A removable frame keeps the sweeping roller in a robot vacuum and leads its dirt to the bin. Coordinates in mm: x right and y ahead of the body's centre, z over the floor.

- Floor opening: x -81 to 76, y -62 to -6; underside at z 10, roller housing from z 13.3.
- Roller: axis y -29, z 19; radius 19, x ±63. Its left bearing cap is 14 square and ends at x -76.7; the drive's bearing case at the right is 17.2 across.
- Bin inlet: sill at z 24, y -60.
- Front: two fixed walls to hook on, at x -56 and 51, 15 wide, top z 22, rear face y -5.7.
- Rear: a separate latch rail, screwed on from below at x ±21.5 and ±60, y -54.5, seat z 6.2.
- Two 1.2 mm wires at x ±22.75 cross the roller's opening.
- Three rubber scraper lips, 1.2 mm thick, lie on the rail; the ramp's foot squeezes them to 1 mm.

It may scrape over sills with 30 N. 100,000 a year.

The frame has three jobs: hold the roller, pass the dirt and slide over edges. It is moulded in ABS, 156.4 by 55.6 mm, with 0.3 mm of play at the sides and rear of the opening; only the drive's gear case, whose face is at x 75.8, comes within 0.1 mm at the right. Its floor and rim are about 2 mm thick, and the rim stays under the housing at z 13.2.

The roller's window is 139 mm wide. Behind it a ramp climbs from about z 9 to 24, level with the inlet's sill, so thrown dirt has no step to settle behind. At the left a saddle comes up to 0.1 mm under the bearing cap, and an end stop stands 0.2 mm beyond it. The right side is cut round the drive's bearing case.

Two fingers, 10 mm wide and 1.3 thick at the root, hook over the front walls by 0.7 mm. Pushed straight up, they must first pass the opening's edge at y -6, which stands 0.3 mm further back than the walls, so they bend by 1 mm. Over 14 mm of length that is about 1 % strain, which ABS bears. Four bosses take the rail's screws, and slots and holes take the wires. The side bars slope up at both ends, so that they ride over edges, and carry two skids, 1 mm proud.

The model, in FreeCAD:

```python
"""Roller guard."""

import math
import FreeCAD as App
import Part
from FreeCAD import Vector

SIDES = (1, -1)  # right, left
DRAFT = 0.6  # degrees, on every moulded wall
RIB = 2
GAP = 0.3  # round doors and covers
SMALL_PILOT = 1.7
SMALL_BOSS = 4.6
ROLLER_Y = -29
ROLLER_Z = 19
ROLLER_HALF = 63
TUFT_PITCH = 3.5
WIRE_X = 6.5 * TUFT_PITCH
WIRE_D = 1.2
WIRE_Y = (-47, -8.8)
WIRE_TAIL = 4
WIRE_TAIL_Z = 6.8
CAP_D = 14
GUARD_X, GUARD_Y, GUARD_Z, OPENING_X = (-81, 76), (-62, -6), 6, 69.5
GUARD_FINGERS, FINGER_X, KEEPER_Z = (-56, 51), 5, 22  # the guard's two front fingers, their half width, and the walls that they hook over
GUARD_RAMPS, RAMP_H = (-53.5, -14.5), 2  # the side bars rise toward both ends
RAIL_SCREWS = [(x, -54.5) for x in (-60, -21.5, 21.5, 60)]
RAIL_Z = 4
HOUSING_X, HOUSING_Z, BULKHEAD_Y = (-75.5, 72), (13.3, 41.5), -59.9


def rect(x0, x1, y0, y1, r, z):
    """A rectangular wire at height z, with corners of radius r."""
    if not r:
        return Part.makePolygon([Vector(x0, y0, z), Vector(x1, y0, z), Vector(x1, y1, z), Vector(x0, y1, z), Vector(x0, y0, z)])
    centres = ((x1 - r, y1 - r), (x0 + r, y1 - r), (x0 + r, y0 + r), (x1 - r, y0 + r))
    arcs = [Part.makeCircle(r, Vector(x, y, z), Vector(0, 0, 1), 90 * i, 90 * i + 90) for i, (x, y) in enumerate(centres)]
    edges = []
    for arc, following in zip(arcs, arcs[1:] + arcs[:1]):
        edges += [arc, Part.makeLine(arc.Vertexes[-1].Point, following.Vertexes[0].Point)]
    return Part.Wire(edges)


def centred(length, width, r=0, x=0, y=0):
    return x - length / 2, x + length / 2, y - width / 2, y + width / 2, r


def growth(z, z0, z1, angle, true_at):
    """How far a drafted wall stands outside its sketch at height z."""
    if true_at is None:
        true_at = z0
    return math.copysign(math.tan(math.radians(angle)), z1 - z0) * (true_at - z)


def prism(sizes, z0, z1, angle=DRAFT, true_at=None):
    """A block from z0 to z1 that narrows toward z1. The sizes (x, x, y, y, corner radius) are those at z0, or at true_at."""
    xa, xb, ya, yb, r = (*sizes, 0)[:5]
    xa, xb = sorted((xa, xb))
    if not angle:
        return Part.Face(rect(xa, xb, ya, yb, r, z0)).extrude(Vector(0, 0, z1 - z0))
    wires = []
    for height in (z0, z1):
        g = growth(height, z0, z1, angle, true_at)
        wires.append(rect(xa - g, xb + g, ya - g, yb + g, r + g if r else 0, height))
    return Part.makeLoft(wires, True, True)


def pins(d, places, z0, z1, true_at=None):
    """Round prisms, drafted in the same way."""
    r0, r1 = (d / 2 + growth(height, z0, z1, DRAFT, true_at) for height in (z0, z1))
    return [Part.makeCone(r0, r1, abs(z1 - z0), Vector(x, y, z0), Vector(0, 0, z1 - z0)) for x, y in places]


def pilots(d, places, mouth, bottom):
    """Cored holes for thread-forming screws, at their size one diameter inside the mouth."""
    return pins(d, places, mouth, bottom, true_at=mouth + math.copysign(d, bottom - mouth))


def across(corners, a, b):
    """A polygon in (y, z), extruded along x from a to b."""
    points = [Vector(a, y, z) for y, z in corners]
    return Part.Face(Part.makePolygon(points + points[:1])).extrude(Vector(b - a, 0, 0))


def pad(shape, *solids):
    return shape.fuse(list(solids)).removeSplitter()


def pocket(shape, *solids):
    return shape.cut(list(solids)).removeSplitter()


def ramp_section():
    return [(-45.3, RAIL_Z + 3.2), (-45.3, RAIL_Z + 4.6), (BULKHEAD_Y + 2.6, 24), (BULKHEAD_Y + 2.6, 21.3), (-48.6, RAIL_Z + 6), (-48.7, RAIL_Z + 3.2)]


(x0, x1), (y0, y1), z, top = GUARD_X, GUARD_Y, GUARD_Z, HOUSING_Z[0] - 0.1
x0, x1, y0, y1 = x0 + GAP, x1 - GAP, y0 + GAP, y1 - 0.1

guard = prism((x0, x1, y0, y1, 1), top, z)
# The chamfer follows the rounded corners all round the underside
front = max((e for e in guard.Edges if e.BoundBox.ZMax < z + 0.1), key=lambda e: e.CenterOfMass.y)
guard = guard.makeChamfer(0.9, [front])
guard = pocket(guard, prism((x0 + 1.8, x1 - 1.8, y0 + 1.8, y1 - 1.9), top + 1, z + RIB, true_at=top))
guard = pad(guard, *[prism((s * OPENING_X, s * (OPENING_X + 1.6), y0 + 1, -44), z + 1, top) for s in SIDES])

for ramp, end in zip(GUARD_RAMPS, (y0, y1)):
    inner = end + math.copysign(1, ramp - end)
    for a, b in ((x0, -OPENING_X), (OPENING_X, x1)):
        guard = pad(guard, across([(ramp, z + 1), (ramp, z + RIB), (inner, z + RIB + RAMP_H), (inner, z + 1)], a + 1, b - 1))
        guard = pocket(guard, across([(ramp, z), (end, z + RAMP_H), (end, z)], a, b))

finger = [(y1 - 2, z + 1), (y1 - 0.72, z + 1), (y1 - 0.2, KEEPER_Z + 0.15), (y1 + 1.1, KEEPER_Z + 0.15), (y1 + 1.05, KEEPER_Z + 1), (y1 - 0.3, KEEPER_Z + 4), (y1 - 1.2, KEEPER_Z + 4)]
for x in GUARD_FINGERS:
    guard = pocket(guard, prism((x - FINGER_X - 1.2, x + FINGER_X + 1.2, y1 - 3, y1 + 1), top + 1, z + RIB, true_at=z + RIB))
    guard = pocket(guard, prism((x - FINGER_X - 1.3, x + FINGER_X + 1.3, y1 - 0.62, y1 + 1), z - 1, top + 1, true_at=top))
    guard = pad(guard, across(finger, x - FINGER_X, x + FINGER_X).common(prism((x - FINGER_X, x + FINGER_X, y1 - 5, y1 + 5), z, KEEPER_Z + 5)))

guard = pocket(guard, prism((-OPENING_X, OPENING_X, y0 - 1, -10.5), z - 1, top + 1, true_at=top))
guard = pad(guard, across(ramp_section(), -OPENING_X - 0.3, OPENING_X + 0.3))
guard = pocket(guard, *[prism((s * (OPENING_X - 0.2), s * 75, y0, -44), 30, top, true_at=top) for s in SIDES])

bosses = pins(SMALL_BOSS - 0.2, RAIL_SCREWS, 22, RAIL_Z + 2.2, true_at=RAIL_Z + 2.2)
bosses += [prism((s * WIRE_X - 1.8, s * WIRE_X + 1.8, WIRE_Y[0] - WIRE_TAIL - 2.4, WIRE_Y[0] + 1.4), 16, RAIL_Z + 3.2, true_at=RAIL_Z + 3.2) for s in SIDES]
below_ramp = across([(-45.5, 0), (-45.5, RAIL_Z + 4.3), (BULKHEAD_Y + 2.6, 23.4), (BULKHEAD_Y + 2.6, 0)], -70, 70)
guard = pad(guard, *[boss.common(below_ramp) for boss in bosses])

guard = pocket(guard, *pilots(SMALL_PILOT, RAIL_SCREWS, RAIL_Z + 2.2, 17))
guard = pocket(guard, *[prism((s * WIRE_X - 0.7, s * WIRE_X + 0.7, WIRE_Y[0] - WIRE_TAIL - 0.3, WIRE_Y[0] + 0.7), RAIL_Z + 3, WIRE_TAIL_Z + WIRE_D / 2, 0) for s in SIDES])
guard = pocket(guard, *[prism(centred(WIRE_D + 0.9, WIRE_D + 0.1, 0.3, s * WIRE_X + 0.4, WIRE_Y[1]), z - 1, z + RIB + 1, 0) for s in SIDES])

# Saddle and end stop for the roller's cap, and room for the drive's bearing
guard = pad(guard, prism((HOUSING_X[0] + 0.2, HOUSING_X[0] + 1.8, ROLLER_Y - 6, ROLLER_Y + 6), z + 1, ROLLER_Z - CAP_D / 2 - 0.1))
guard = pad(guard, prism((x0 + 1, -ROLLER_HALF - 13.9, ROLLER_Y - 5, ROLLER_Y + 5), z + 1, ROLLER_Z + 3, true_at=ROLLER_Z))
guard = pocket(guard, Part.makeCylinder(17.8 / 2, x1 + 1 - OPENING_X, Vector(OPENING_X, ROLLER_Y, ROLLER_Z), Vector(1, 0, 0)))
guard = pad(guard, *[prism(centred(3.2, 20, 1, x, ROLLER_Y - 1), z, z - 1, 15) for x in (x1 - 3.1, x0 + 4.5)])  # skids

result = guard
Part.show(result)
```
